When a servo is driven past its range, something on the output gear has to hit the case before the position sensor is damaged. Design that piece. Radii are from the output axis, heights from the top of the gear's teeth.

It stands radially in a brass hub of 3.6 mm radius, in a 1.18 mm hole, 2.5 mm deep, centred at height 0.75. The plastic cover has two flat faces, starting at radius 4.05 and height 0.15. They must stop the gear 90 degrees either side of neutral, and each lies 0.65 mm beyond the output's cross axis.

A bearing begins at height 1.8. A fixed axle's surface lies at radius 5.1, and the side walls at 5.14. Stall torque is 0.29 N m; the plastic should see well under 100 MPa. Annual need: 30,000.

A round pin would touch the plastic along a line, so the head is square, 1.3 mm wide. Its flanks lie 0.65 mm from the pin's axis and meet the stop faces flat at 90 degrees.

The head reaches radius 4.95, and its corners 4.99, so it passes the axle by 0.11 mm. About 0.92 × 1.25 mm bears on each stop. The force is 0.29 / 0.0045 = 64 N, which gives 56 MPa on the plastic.

The shank is 1.2 mm, 0.02 mm tight in the brass, and 2.2 mm long, so the head seats before the shank reaches the bottom. At the hub's surface it bends to 64 × 0.9 / 0.170 = 340 MPa. That is a thin margin for unhardened 23MnB4, and driving hard into the stops must be tested.

Heading from wire forms the square in the die without waste. Only the shank is ground, for its fit.

The part in build123d (millimetres):

```python
"""Stop pin. Its origin is the underside of its square head, whose flanks meet the stops."""

from build123d import *

EDGE_BREAK = 0.1
HUB_D = 7.2
STOP_D = 1.2
STOP_L = 2.2
STOP_HEAD = 1.3
STOP_REACH = 4.95
UP = (Align.CENTER, Align.CENTER, Align.MIN)
DOWN = (Align.CENTER, Align.CENTER, Align.MAX)

with BuildPart() as pin:
    Box(STOP_HEAD, STOP_HEAD, STOP_REACH - HUB_D / 2, align=UP)
    Cylinder(STOP_D / 2, STOP_L, align=DOWN)
    chamfer(pin.edges().group_by(Axis.Z)[0], EDGE_BREAK)

result = pin.part
```
